This is the operating face and roof of a floor console. Heights are from the floor, depths from the console's front face. The cabinet is 424 mm wide; its front wall ends at about 1,003 mm, its back wall at 1,140, with the back's outer face 354 mm deep. The side walls will be cut to follow your shape. It carries an emergency stop (22 mm hole, guard 78 across), two push buttons (19 mm hole), two signal beacons (66 across, 60 at the foot, 22 mm hole) that must stand upright, and a cradle for a tablet, 292 wide and about 210 long. The operator looks over it at the pallets, so stay below 1,300 mm. Carton dust settles on it. We make 50 a year.

Reading and pressing want a slope, beacons want a level. So one 2 mm sheet of S235 is laser cut and folded twice: a face at 32 degrees, a flat top at 1,205 mm, and a return down to the back wall.

The slope is 377 mm long. The stop sits 52 mm up it, so its guard begins 13 mm from the front edge and ends at 91, which leaves the rest for the cradle. The push buttons are 101 mm either side of the stop, well clear of the guard.

The flat is 64 mm deep between its bends, just enough for a beacon's 60 mm foot. Ending it at the back wall would leave only about 25, so it overhangs the back by 38 mm and the return slopes in beneath it. The sheet is welded to the cabinet and coated with it.

The part in OpenSCAD (millimetres):

```openscad
// Console top. z = 0 is the floor; the console's front face lies at y = -1497, and y grows toward its back.

$fn = 96;
eps = 0.01;

DESK_X = 212;
DESK_FRONT = -1497;
DESK_BACK = -1143;
DESK_LOW = 1005;
DESK_TOP = 1205;
DESK_SLOPE = 32;
DESK_T = 2;
DESK_LEDGE = -1103;  // the top overhangs the back
DESK_NECK = 1142;
STOP_UP = 52;  // up the slope from its front edge
BUTTON_X = 101;  // across
BEACON_X = 145;
BEACON_Y = -1139;

DESK_BEND = 2 * DESK_T;
SLOPE_FOOT = [DESK_FRONT + DESK_BEND, DESK_LOW - DESK_T];
DESK_ROOF = [
    SLOPE_FOOT,
    [SLOPE_FOOT[0] + (DESK_TOP - DESK_LOW) / tan(DESK_SLOPE), DESK_TOP - DESK_T],
    [DESK_LEDGE - DESK_T, DESK_TOP - DESK_T],
    [DESK_BACK - DESK_T, DESK_NECK]
];
BUTTON_HOLE = 19.2;
PANEL_HOLE = 22.5;

function heading(a, b) = atan2(b[1] - a[1], b[0] - a[0]);
function along(angle) = [cos(angle), sin(angle)];
function left(angle) = [-sin(angle), cos(angle)];

// One face of the sheet, off to the left of the points; every bend turns right.
function face(points, radius, off) =
    let (last = len(points) - 1,
         ways = [for (i = [0 : last - 1]) heading(points[i], points[i + 1])])
    [
        points[0] + off * left(ways[0]),
        for (i = [1 : last - 1])
            let (a = ways[i - 1],
                 turn = a - ways[i],
                 back = radius * tan(turn / 2),
                 centre = points[i] - back * along(a) - radius * left(a),
                 steps = ceil(turn / 360 * $fn))
            for (k = [0 : steps])
                centre + (radius + off) * left(a - turn * k / steps),
        points[last] + off * left(ways[last - 1])
    ];

// The section of a bent sheet: one face follows the points, and the metal lies to their left.
module folded(points, thickness, radius) {
    inner = face(points, radius, 0);
    outer = face(points, radius, thickness);
    polygon(concat(inner, [for (i = [len(outer) - 1 : -1 : 0]) outer[i]]));
}

// A hole down from the origin.
module drill(diameter, depth) {
    translate([0, 0, -depth - eps])
        cylinder(d = diameter, h = depth + 2 * eps);
}

// Places children on the slope's upper face.
module on_slope(x, up) {
    translate([0, SLOPE_FOOT[0], SLOPE_FOOT[1]])
        rotate([DESK_SLOPE, 0, 0])
            translate([x, up, DESK_T])
                children();
}

difference() {
    rotate([90, 0, 90])
        linear_extrude(height = 2 * DESK_X, center = true)
            folded(DESK_ROOF, DESK_T, DESK_T);

    // stop button
    on_slope(0, STOP_UP)
        drill(PANEL_HOLE, DESK_T);

    for (s = [-1, 1]) {
        // beacons
        translate([s * BEACON_X, BEACON_Y, DESK_TOP])
            drill(PANEL_HOLE, DESK_T);

        // buttons
        on_slope(s * BUTTON_X, STOP_UP)
            drill(BUTTON_HOLE, DESK_T);
    }
}
```
